The door of a mine starter must show the machine's electrical ratings where an inspector can read them with a cap lamp.

- Two M4 threads in the flat door face, 170 mm apart on a level line. Their midpoint is the datum.
- Push buttons reach up to 61 mm below it; a round window's rim begins 87 mm above it.
- Door screws on both sides leave 370 mm of width.
- It is wiped with gritty rags, and hosed.
- The mine forbids exposed light metal, because a blow on it can spark.
- It must come off for re-marking without opening the case.
- 40 a year.

Aluminium, the common choice for such plates, is ruled out by the mine. I use 2 mm mild steel sheet, laser cut and zinc plated: stiff enough to lie flat on two screws, and cheap to replace. The ratings are marked on this blank afterwards.

The plate is 190 x 44 mm. That leaves a free strip above the buttons and below the window, so neither a hand nor a spanner need touch it. The length follows from the threads: 10 mm from each screw's axis to the end leaves nearly 8 mm of metal outside the hole.

Two 4.5 mm holes take M4 screws from the front, so the plate comes off with the door shut. Corners of 4 mm radius do not catch a rag or a sleeve. Tumbling takes the burrs off before plating, which costs less than dressing each edge by hand.

CAD program (build123d, mm):

```python
"""Rating plate. The midpoint of the two threads lies at (0, 215, 0); y points up, and the plate's back is on z = 0."""

import functools
import math
from build123d import *

CLEAR = {4: 4.5, 6: 6.6, 8: 9, 10: 11, 12: 13.5, 16: 17.5, 20: 22, 24: 26}  # ISO 273
RATING_Z, RATING_SIZE, RATING_T, RATING_SCREW = 215, (95, 22), 2, 85
S235 = "mild steel S235"
ZINC = "zinc steel"
CUT = Mode.SUBTRACT


def around(at, points):
    return [(at[0] + x, at[1] + y) for x, y in points]


def closed(turns):
    """The face inside a row of turns, each one point or the three points of an arc, joined by straights."""
    edges = []
    for turn, following in zip(turns, turns[1:] + turns[:1]):
        if len(turn) == 3:
            edges.append(Edge.make_three_point_arc(*turn))
        if (turn[-1] - following[0]).length > 1e-6:
            edges.append(Edge.make_line(turn[-1], following[0]))
    face = Face(Wire(edges))
    return face if face.normal_at().Z > 0 else -face


def outline(corners):
    """A polygon; a corner's third number is its radius."""
    turns = []
    for before, (x, y, *r), after in zip(corners[-1:] + corners[:-1], corners, corners[1:] + corners[:1]):
        at = Vector(x, y)
        if not any(r):
            turns.append([at])
            continue
        u, v = ((Vector(*p[:2]) - at).normalized() for p in (before, after))
        half = math.acos(u.dot(v)) / 2
        leg = r[0] / math.tan(half)
        turns.append([at + u * leg, at + (u + v).normalized() * (r[0] / math.sin(half) - r[0]), at + v * leg])
    return closed(turns)


def rect(x0, x1, y0, y1, r=0):
    return outline([(x0, y0, r), (x1, y0, r), (x1, y1, r), (x0, y1, r)])


def discs(d, z0, z1, points=((0, 0),), mode=Mode.ADD):
    with Locations(*[(x, y, (z0 + z1) / 2) for x, y in points]):
        Cylinder(d / 2, z1 - z0, mode=mode)


def holes(d, points=((0, 0),)):
    discs(d, -1000, 1000, points, CUT)


PIECES = {}


def listed(make, name, entry):
    make = functools.cache(make)
    make.piece = name or make.__name__[5:].replace("_", " ").capitalize()
    PIECES[make.piece] = entry
    return make


def made(material, finish, **more):
    return lambda make: listed(make, None, {"folder": make.__name__[5:], "material": material, "finish": finish, **more})


def pair(distance):
    return [(-distance, 0), (distance, 0)]


RATING_SCREWS = around((0, RATING_Z), pair(RATING_SCREW))


@made(S235, ZINC)
def make_rating_plate():
    with BuildPart() as p:
        extrude(rect(-RATING_SIZE[0], RATING_SIZE[0], RATING_Z - RATING_SIZE[1], RATING_Z + RATING_SIZE[1], 4), RATING_T)
        holes(CLEAR[4], RATING_SCREWS)
    return p.part


result = make_rating_plate()
```
